Four finger bases sit in slots in the palm of a prosthetic hand, bedded in epoxy. One part must hold all four against the slots' roofs.

Measure x from the wrist to the fingers and y across to the index finger. The knuckles are at x = 92, 95, 92, 89 and y = 29, 10.5, −8, −26.5. Each base is 6.5 mm wide. It has a notch open to the back of the hand, from 22 to 12 mm behind its knuckle. The notch floors are level with the palm's face between them, and that face takes tapping screws of 2.9 mm with heads 2.4 mm high. The back cover leaves 6 mm above this face at the screws.

A hard grip levers each base against the part with about 60 N. Some sweat gets in. We build 120 hands a year.

With the notch floors level, a flat plate does the job. It is cut by laser from 3 mm 6061-T6 and anodised against sweat. Plate and screw head together stand 5.4 mm high, inside the 6 mm.

The outline steps with the knuckles. It is 9.6 mm wide in x, so it drops into the 10 mm notches with 0.2 mm at each side and also keeps the bases from sliding lengthwise. It runs 1 mm past the outer bases, 64 mm in all.

Three screws go between the four bases, in 3.2 mm holes. The outer two stand only 7 mm from the outer fingers, which keeps the overhang short. There 60 N × 7 mm = 420 N·mm bends the section through the hole: (9.6 − 3.2) × 3²/6 = 9.6 mm³, so 44 MPa, far below yield. Corners are rounded at 1 mm.

The model, in build123d:

```python
"""Retaining plate. Lies in the notches of the four knuckle bases and holds them against the roofs of their slots, in which they are bedded in epoxy."""

from build123d import *

PLAY = 0.2  # a side, between the plate and the ends of the notches
CLEAR = {2.2: 2.5, 2.5: 2.9, 2.9: 3.2, 3: 3.4, 4: 4.5}
FINGER_PITCH = 18.5
INDEX_Y = 29
KNUCKLE_X = (92, 95, 92, 89)  # index, middle, ring, little
KNUCKLE_XY = [(x, INDEX_Y - k * FINGER_PITCH) for k, x in enumerate(KNUCKLE_X)]
CHEEK_T = 1.5
SLOT_W = 3.5
BASE_W = SLOT_W + 2 * CHEEK_T
NOTCH_X = (-22, -12)
RETAINER_T = 3
RETAINER_OVERHANG = 7


def outline(points):
    """A flat face through the points."""
    face = Face(Wire.make_polygon([Vector(p) for p in points]))
    return face if face.normal_at().Z > 0 else -face


RETAINER_SCREWS = [Vector(a) + (Vector(b) - a) * (along / FINGER_PITCH) + (sum(NOTCH_X) / 2, 0) for a, b, along in
                   zip(KNUCKLE_XY, KNUCKLE_XY[1:], (RETAINER_OVERHANG, FINGER_PITCH / 2, FINGER_PITCH - RETAINER_OVERHANG))]

stations = [(x, y + side * (BASE_W / 2 + 1)) for x, y in KNUCKLE_XY for side in (1, -1)]
with BuildPart() as plate:
    with BuildSketch() as flat:
        add(outline([(x + NOTCH_X[0] + PLAY, y) for x, y in stations] + [(x + NOTCH_X[1] - PLAY, y) for x, y in stations[::-1]]))
        fillet(flat.vertices(), 1)
        with Locations(*RETAINER_SCREWS):
            Circle(CLEAR[2.9] / 2, mode=Mode.SUBTRACT)
    extrude(amount=RETAINER_T)

result = plate.part
```
